Motors are shipped and stored before they are cabled, and dirt or a knock must not reach the bare power contacts. This cap covers them until then.

- It fits over a plastic shroud 15.4 x 9.2 mm outside, with 1.4 mm corner radii, standing 5 mm above a flat plate
- The contacts end below the shroud's rim
- Four 3 mm threaded inserts in the plate, on 20.5 x 12 mm about the same centre, must stay uncovered
- It goes on and comes off by hand, without tools, and must not fall off in handling
- Total height above the plate: up to 15 mm
- Yearly need: 50,000

A cap that grips by itself and pulls off by hand should stretch, so it is moulded in soft TPE. No latch or screw is needed.

The inside measures 15.0 x 8.8 mm, 0.4 mm less than the shroud each way, and this stretch holds it on. Walls are 1.1 mm thick. The straight part of the hollow is 5.2 mm deep, so the foot reaches the plate before the roof touches the 5 mm shroud.

A rim at the foot, 0.7 mm wide and 1 mm high, stiffens the mouth and gives a fingernail an edge. Even there the cap is only 18.6 x 12.4 mm with rounded corners, and clears the inserts by about 0.4 mm, or 0.1 mm once it is stretched over the shroud.

The top is a hipped roof, 8.7 mm above the plate before its edges are rounded. The mould parts at the rim, where the gate also lies.

The model, in build123d:

```python
"""Power cap."""

from build123d import *

POWER_CAP = (17.2, 11, 6, 2.7, 8.5)  # length, width, height of the eaves, rise of the roof, ridge
CAP_WALL = 1.1
CAP_R = 2.5
CAP_RIM, CAP_RIM_H = 0.7, 1
MOULD_DRAFT = 0.6


def drafted(sketch, z0, z1, draft, mode=Mode.ADD):
    """Extrudes a sketch from z0 to z1 and gives its walls a draft, so that it narrows toward z1."""
    start = Plane((0, 0, z0), z_dir=(0, 0, z1 - z0))
    prisms = extrude([Pos(0, 0, z0) * face for face in sketch.faces()], amount=abs(z1 - z0), dir=start.z_dir, mode=Mode.PRIVATE)
    add([prism.draft([face for face in prism.faces() if abs(face.normal_at().Z) < 0.5], start, draft) for prism in prisms.solids()], mode=mode)


def rounded(length, width, radius, at=(0, 0)):
    with BuildSketch() as shape:
        with Locations(at):
            RectangleRounded(length, width, radius)
    return shape.sketch


def beyond(outline, by):
    """A rounded rectangle (length, width, corner, middle), grown all round."""
    length, width, radius, at = outline
    return rounded(length + 2 * by, width + 2 * by, radius + by, at)


def hipped(length, width, eaves, rise, ridge, radius, blend):
    """A block with round corners under a hipped roof."""
    with BuildPart() as block:
        for plane, half, top in ((Plane.XZ, length / 2, ridge / 2), (Plane.YZ, width / 2, 0)):
            with BuildSketch(plane):
                foot = eaves - rise / (half - top)
                Polygon((-half - 1, 0), (half + 1, 0), (half + 1, foot), *([(top, eaves + rise), (-top, eaves + rise)] if top else [(0, eaves + rise)]), (-half - 1, foot), align=None)
            extrude(amount=length, both=True, mode=Mode.ADD if top else Mode.INTERSECT)
        drafted(rounded(length, width, radius), 0, eaves + rise + 1, MOULD_DRAFT, Mode.INTERSECT)
        if blend:
            roof = [face for face in block.faces() if face.normal_at().Z > 0.3]
            fillet([edge for face in roof for edge in face.edges()], blend)
    return block.part


def cap(length, width, eaves, rise, ridge):
    with BuildPart() as part:
        drafted(beyond((length, width, CAP_R, (0, 0)), CAP_RIM), 0, CAP_RIM_H, MOULD_DRAFT)
        fillet(part.edges().group_by(Axis.Z)[-1], 0.5)
        add(hipped(length, width, eaves, rise, ridge, CAP_R, 0.8))
        add(hipped(length - 2 * CAP_WALL, width - 2 * CAP_WALL, eaves - 0.8, rise - 0.5, ridge, CAP_R - CAP_WALL, 0), mode=Mode.SUBTRACT)
    return part.part


result = cap(*POWER_CAP)
```
